A ballast box hangs under a plastic rail on one long M3 bolt. The plastic would wear if this bolt were screwed into it each time the ballast is changed, so the rail holds a separate part with the thread.

- Rail: acetal, 31 mm wide and 12 mm thick, with a 6.1 mm hole right across its width at mid-thickness.
- The bolt rises from below through the middle of the width; its tip ends 3.3 mm above the hole's centre.
- A small M3 screw from the rail's end bears on the part 5 mm to one side of the middle.
- Pull: 10 N in handling, besides the bolt's own tightening.
- The fitter must be able to see and set the thread's direction from the starboard side.
- 5 a year, for fresh and salt water.

The hole fixes a 6 mm round bar, and the freedom left is in length, thread and a way to turn it. I make it 32 mm long, half a millimetre proud at each end, so it bears on the rail's full width and spreads the bolt's pull over the plastic.

The M3 thread runs right through the middle. Across the round bar that leaves 5.2 mm of full thread, 1.7 times the bolt's diameter and ample in steel, and the tip can come out 0.3 mm above. A blind hole would stop the bolt before it clamps.

A 1 mm screwdriver slot across one end lies parallel to the thread. It shows where the thread points and turns it into line; the small side screw then locks it there. Both ends have a 0.4 mm chamfer, so that they enter the acetal without shaving it.

Bright 303 bar needs only facing, chamfering, slotting, drilling and tapping. It stands salt water less well than 316, and should be rinsed after use.

The model, in build123d:

```python
"""Cross dowel, drawn on end: +z is starboard, and the bolt rises along +x."""

from build123d import *

DOWEL_D = 6
DOWEL_L = 32
DOWEL_SLOT = 1  # a screwdriver turns the thread into line, from starboard
LOW = (Align.CENTER, Align.CENTER, Align.MIN)


def slab(x, y, z, mode=Mode.ADD):
    """A box between two values on each axis."""
    with Locations((sum(x) / 2, sum(y) / 2, sum(z) / 2)):
        Box(abs(x[1] - x[0]), abs(y[1] - y[0]), abs(z[1] - z[0]), mode=mode)


def rod(start, way, d, length, mode=Mode.ADD):
    """A cylinder from a point along a direction."""
    with Locations(Plane(start, z_dir=way)):
        Cylinder(d / 2, length, align=LOW, mode=mode)


def bore(start, way, d, depth, point=False):
    """A hole from a point along a direction; a blind drilled one ends in the drill's point."""
    rod(start, way, d, depth, Mode.SUBTRACT)
    if point:
        with Locations(Plane(Vector(start) + Vector(way).normalized() * depth, z_dir=way)):
            Cone(d / 2, 0, 0.3 * d, align=LOW, mode=Mode.SUBTRACT)


with BuildPart() as dowel:
    Cylinder(DOWEL_D / 2, DOWEL_L)
    chamfer(dowel.edges().filter_by(GeomType.CIRCLE), 0.4)
    bore((-DOWEL_D, 0, 0), (1, 0, 0), 3, 2 * DOWEL_D)
    slab((-DOWEL_D, DOWEL_D), (-DOWEL_SLOT / 2, DOWEL_SLOT / 2), (DOWEL_L / 2 - DOWEL_SLOT, DOWEL_L / 2), Mode.SUBTRACT)

result = dowel.part
```
